This soft air tube closes and opens one finger's knuckle in a rehabilitation glove, under pressure and vacuum.

- Distances run along the fabric on the finger's back, from where the tube leaves its rear socket. A clip with a 10.7 mm seat holds it from 16 to 21 mm, and the front socket begins at 37 mm.
- Both sockets are rigid, 10.7 mm wide and 4.9 mm deep, for cementing.
- The tube's axis runs 14 mm above the fabric and 25 mm above the wearer's joint.
- The joint works from 0° to 70° and rests at 54°, shared equally before and after the clip.
- Thrust before the tube's own stiffness: at least 12 N at +90 kPa and 8 N at -60 kPa.
- It must not burst at 120 kPa.
- Neighbouring tubes run 24 mm apart.
- 60,000 a year.

Thrust sets the diameter. Crests of 18 mm and roots of 10.5 mm give 150 mm², so 13.5 N at +90 kPa and 9 N at -60 kPa.

I shape the tube in the resting curl, so the travel splits into closing and opening of the folds. Going straight shortens the axis by 0.94 x 25 = 23.6 mm, or 2.36 mm for each of ten folds. Their pitch of 4.52 mm drops to 2.16 mm, just above the 2.0 mm at which the flanks stand square to the axis. Six folds a group would leave 1.8 mm and pinch the rounds tighter than they are moulded, so there are five on each side of the clip.

Blow moulding in soft PVC forms the folds without a core. The wall is 0.35 mm at the crests, where the material stretches most, and 0.45 mm at the roots. Taken as a plain 18 mm tube, the crest sees 0.12 x 9 / 0.35 = 3.1 MPa at 120 kPa. Plain 5 mm tails fit the sockets, and a smooth neck fits the clip. Fold life is to be tested.

The model, in CadQuery:

```python
"""Knuckle bellows.

The origin lies on the tube's axis where it leaves the rear socket, 14 mm above the fabric.
x runs straight to where the axis meets the front socket, and z points away from the finger.
"""

import math
import cadquery as cq

AXIS_H = 14  # bellows axis above the fabric
CREST_D, ROOT_D, CREST_R, ROOT_R = 18, 10.5, 0.7, 0.3  # the necks and tails are as wide as the roots
CREST_WALL, ROOT_WALL = 0.35, 0.45  # as blown; necks and tails are drawn at their least, the roots' wall, and may be 1.5
TAIL_L = 5
ANCHORS = {"Rear block": 12, "Long clip": 11, "Clip": 5, "Tip holder": 9}  # length on the fabric
BELLOWS = {  # one length over each joint
    "Thumb root bellows": [(10, 6, 3), "Clip", (12, 13, 4), "Clip", (12, 10, 4)],
    "Thumb bellows": [(15, 17, 5), "Clip", (15, 18, 5)],
    "Index bellows": [(14, 19, 5), "Clip", (15, 20, 5)],
    "Knuckle bellows": [(16, 27, 5), "Clip", (16, 27, 5)],
    "Finger bellows": [(11, 8, 4), "Clip", (12, 19, 4), "Clip", (12, 22, 4)],
    "Middle bellows": [(11, 8, 4), "Clip", (15, 23, 5), "Clip", (15, 26, 5)],
    "Little bellows": [(15, 22, 5), "Clip", (15, 26, 5)],
    "Tip bellows": [(9, 10, 3), "Clip", (11, 17, 4)],
    "Little tip bellows": [(15, 26, 5)],
}


def advance(length, bend):
    """The move along the back of a digit over one link, curling toward the palm."""
    if not bend:
        return cq.Location((length, 0, 0))
    radius = length / math.radians(bend)
    return cq.Location((0, 0, -radius)) * cq.Location((0, 0, 0), (0, 1, 0), bend) * cq.Location((0, 0, radius))


def legs(name):
    """Length, bend and folds of each stretch of a link."""
    return [(ANCHORS[leg], 0, 0) if leg in ANCHORS else leg for leg in BELLOWS[name]]


def station(name, s):
    """The frame on the fabric at s along a link; it runs on straight past both ends."""
    place = cq.Location()
    for length, bend, _ in legs(name):
        if s <= 0:
            break
        part = min(s, length)
        place, s = place * advance(part, bend * part / length), s - part
    return place * cq.Location((s, 0, 0))


def run(name):
    return sum(leg[0] for leg in legs(name))


def stretches(name):
    """Each stretch of a link, with where it starts."""
    row = legs(name)
    return [(sum(leg[0] for leg in row[:k]), *leg) for k, leg in enumerate(row)]


def spot(place, x=0, y=0, z=0):
    return cq.Vector(*(place * cq.Location((x, y, z))).toTuple()[0])


def length_frame(name):
    """A length is built along its chord."""
    start, end = (spot(station(name, s), z=AXIS_H) for s in (0, run(name)))
    return cq.Location(cq.Plane(start, end - start, (end - start).cross(cq.Vector(0, 1, 0))))


def on_length(name, s):
    """The frame on a length's axis, with y toward the fabric."""
    return (
        length_frame(name).inverse
        * station(name, s)
        * cq.Location((0, 0, AXIS_H))
        * cq.Location((0, 0, 0), (1, 0, 0), -90)
    )


def fold_arcs(pitch, inside):
    """Half sections of the rounds of a group's folds: its first root, a crest, a root and its last root.

    Each is given by its start, a point on it and its end.
    """
    depth = (CREST_D - ROOT_D) / 2 - CREST_R - ROOT_R
    flank = math.atan2(depth, pitch / 2) + math.asin((CREST_R + ROOT_R) / math.hypot(depth, pitch / 2))
    root_y, root_r = ROOT_D / 2 - ROOT_WALL * inside, ROOT_R + ROOT_WALL * inside
    crest_y, crest_r = CREST_D / 2 - CREST_WALL * inside, CREST_R - CREST_WALL * inside
    root, crest = (0, root_y), (0, crest_y)
    middle, foot = ((root_r * math.sin(a), root_y + root_r * (1 - math.cos(a))) for a in (flank / 2, flank))
    head = (-crest_r * math.sin(flank), crest_y - crest_r * (1 - math.cos(flank)))
    far_middle, far_foot, far_head = ((-x, y) for x, y in (middle, foot, head))
    return (root, middle, foot), (head, crest, far_head), (far_foot, root, foot), (far_foot, far_middle, root)


def round_face(place, arc):
    """The skin of one round, turned about the axis."""
    start, middle, end = arc
    solid = (
        cq.Workplane("XY")
        .moveTo(start[0], 0)
        .lineTo(*start)
        .threePointArc(middle, end)
        .lineTo(end[0], 0)
        .close()
        .revolve(360, (0, 0), (1, 0))
    )
    return solid.faces("not %PLANE").val().moved(place)


def rim(place, point):
    x, radius = point
    return cq.Workplane("YZ", origin=(x, 0, 0)).circle(radius).edges().val().moved(place)


def bellows_body(name, inside=False, past=0):
    """The outside of a length, or the room inside it; its open ends run on by past."""
    end, wall = run(name), ROOT_WALL * inside
    rounds = []
    for s, length, bend, folds in stretches(name)[::2]:
        first, crest, root, last = fold_arcs((length + AXIS_H * math.radians(bend)) / folds, inside)
        arcs = [first, *[crest, root] * (folds - 1), crest, last]
        rounds += [(on_length(name, s + k * length / (2 * folds)), arc) for k, arc in enumerate(arcs)]

    skin = [round_face(place, arc) for place, arc in rounds]
    for (place, arc), (next_place, next_arc) in zip(rounds, rounds[1:]):
        skin.append(cq.Face.makeRuledSurface(rim(place, arc[-1]), rim(next_place, next_arc[0])))

    rear = cq.Workplane("YZ").circle(ROOT_D / 2 - wall).extrude(-TAIL_L - past)
    front = cq.Workplane("YZ").circle(ROOT_D / 2 - wall).extrude(TAIL_L + past)
    skin += [face.moved(on_length(name, 0)) for face in rear.faces("<X or %CYLINDER").vals()]
    skin += [face.moved(on_length(name, end)) for face in front.faces(">X or %CYLINDER").vals()]
    return cq.Workplane(obj=cq.Solid.makeSolid(cq.Shell.makeShell(skin)))


name = "Knuckle bellows"

result = bellows_body(name).cut(bellows_body(name, inside=True, past=1))
```
